A flat valve at the outlet of a vacuum evaporation cell sets the flux of antimony, tellurium or zinc vapour, and when shut may pass less than a thousandth of the open flux. This is its moving part. It closes a 21 mm aperture in a flat graphite seat; just outside, at 26 mm, an outlet cone begins and widens toward the mouth. Two 3 mm rods, 33 mm apart across the aperture, come up from behind and end in M2 tips that take nuts 4.5 mm across. They lift it by 5 mm and pull it shut with 24 N. Grooves 6 mm wide, reaching radius 19.2 mm, give room for its connection to the rods. If condensed charge has stuck it, the user heats the nozzle first, but it should still bear 390 N of lift, shared by the rods. It works at up to 1000 °C; 40 a year.

Tight shutting asks for a flat face, and a stuck valve asks for strong ears. I mill disk and ears in one piece from graphite plate, the same material as the seat, and lap the face.

The disk is 23 mm across, which laps the 21 mm aperture by 1 mm all round, and 7 mm thick. Its edge tapers by 10°, so the passage between disk and cone widens toward the mouth.

The ears are 5.2 mm wide and run in the 6 mm grooves with 0.4 mm a side. Their undersides are cut back 0.5 mm outside a 24 mm circle, so only the lapped land touches the seat. That leaves them 6.5 mm thick. At 195 N each, the bending stress is 195 N × 4.5 mm / 36.6 mm³ = 24 MPa. A 5 mm disk would leave ears of 4.5 mm and 195 N × 4.5 mm / 17.6 mm³ = 50 MPa, about the limit of fine graphite, with nothing in reserve. Radii of 2 mm ease the corners where ear meets disk. The step under each ear has a 0.5 mm radius in its inner corner, just where lifting a stuck disk puts the graphite in tension. The stress there is still about 1.7 times higher, 41 MPa, but below the limit; with a sharp corner the ears could break short of 390 N. Holes of 2.1 mm take the rods' M2 tips. I ask the rods' designer for tips of 10.5 mm instead of 8.5 mm, so that the nuts keep 4 mm of thread above the thicker ears.

CAD program (CadQuery, mm):

```python
"""Valve disk."""

from math import radians, tan
import cadquery as cq

GROOVE_Y = 16.2
NOZZLE_D = 41
DISK_D, DISK_T, DISK_TAPER, EAR_W, EAR_FILLET, EAR_HOLE = 23, 7, 10, 5.2, 2, 2.1  # the ears bear 390 N
EAR_STEP, LAND_D = 0.5, 24  # the ears stand clear, so that only the lapped land seats
ROD_Y = 16.5

RODS = [(0, ROD_Y), (0, -ROD_Y)]

top_r = DISK_D / 2 - DISK_T * tan(radians(DISK_TAPER))
ears = cq.Workplane("XY").slot2D(2 * GROOVE_Y + EAR_W, EAR_W, 90).extrude(DISK_T)
rod_holes = cq.Workplane("XY").pushPoints(RODS).circle(EAR_HOLE / 2).extrude(DISK_T)
# The step's inner corner is a full radius, as lifting a stuck disk puts it in tension
corner_r, bulge = LAND_D / 2 + EAR_STEP, EAR_STEP * 0.5**0.5
step = (
    cq.Workplane("XZ")
    .moveTo(LAND_D / 2, 0)
    .threePointArc((corner_r - bulge, bulge), (corner_r, EAR_STEP))
    .lineTo(NOZZLE_D / 2, EAR_STEP)
    .lineTo(NOZZLE_D / 2, 0)
    .close()
    .revolve(360, (0, 0), (0, 1))
)

disk = (
    cq.Workplane("XZ")
    .polyline([(0, 0), (DISK_D / 2, 0), (top_r, DISK_T), (0, DISK_T)])
    .close()
    .revolve(360, (0, 0), (0, 1))
    .union(ears)
    .edges("%HYPERBOLA")
    .fillet(EAR_FILLET)
    .cut(rod_holes)
    .cut(step)
)

result = disk
```
